To steady heavy loads, a servo motor's rotor needs 10 kg cm² more inertia than its magnets and shaft give. Design the piece that adds it.

Positions run forward along the shaft from the front face of its 34 mm collar.

- Shaft seat: 30.04 mm across, from 0 to 16.5, with a key 8 mm wide and 14 mm long whose top stands 18 mm from the axis.
- Front bearing: its rear face is at 16.5 and must not be touched.
- Winding: ends at 4; its opening is 66 mm across.
- Frame: bore 118 mm.
- Speed up to 3,000 rpm. At peak torque the rotor accelerates at 4,300 rad/s².
- 6,000 a year.

Inertia grows with the fourth power of radius, so the mass belongs in a wide, thin plate. At 110 mm across and 9 mm thick it gives ½ × 0.67 kg × 55² mm² = 10.1 kg cm² (10.2 with its hub), and runs 4 mm clear of the frame. It lies from 6 to 15 mm ahead of the collar: 2 mm from the winding and 1.5 mm from the bearing.

A 9 mm plate alone would be a short seat, so a 48 mm hub runs back through the winding's opening to the collar and makes the bore 15 mm long. The 30 mm bore is ground and shrunk on with 0.04 mm. Accelerating the disc takes 10.2 × 10⁻⁴ × 4,300 = 4.4 Nm, for which a broached keyway backs up the shrink fit. It clears the key's top by 0.3 mm.

C45 bar is dense, cheap and turns well. The outer edges have 1 mm chamfers.

The part in CadQuery (millimetres):

```python
"""Inertia disc. Gives the rotor 10 of its 14 kg cm2.

z points forward along the shaft, from the disc's front face; the collar's front face is z = -15.
"""

import cadquery as cq

LEAD_IN = 0.5  # chamfer at both ends of the bore
DISC_D = 110
DISC_T = 9
DISC_HUB_D = 48
DISC_L = 15
SEAT_D = 30
KEY_W = 8
HUB_KEYWAY_DEPTH = 3.3


def half_section(points):
    """A sketch of (radius, z) corners, to revolve about z."""
    return cq.Workplane("XZ").polyline(points).close()


def hub_keyway(z):
    """The keyway in a bore that fits the shaft's seat; it looks along +x."""
    length = SEAT_D / 2 + HUB_KEYWAY_DEPTH
    return cq.Workplane("XY", origin=(0, 0, z)).center(length / 2, 0).rect(length, KEY_W)


DISC_BACK = [(DISC_HUB_D / 2 - 1, -DISC_L), (DISC_HUB_D / 2, 1 - DISC_L), (DISC_HUB_D / 2, -DISC_T), (DISC_D / 2 - 1, -DISC_T), (DISC_D / 2, 1 - DISC_T)]

r = SEAT_D / 2
disc = (
    half_section([*DISC_BACK, (DISC_D / 2, -1), (DISC_D / 2 - 1, 0), (r + LEAD_IN, 0), (r, -LEAD_IN), (r, LEAD_IN - DISC_L), (r + LEAD_IN, -DISC_L)])
    .revolve(360, (0, 0, 0), (0, 1, 0))
    .cut(hub_keyway(0).extrude(-DISC_L))
)

result = disc
```
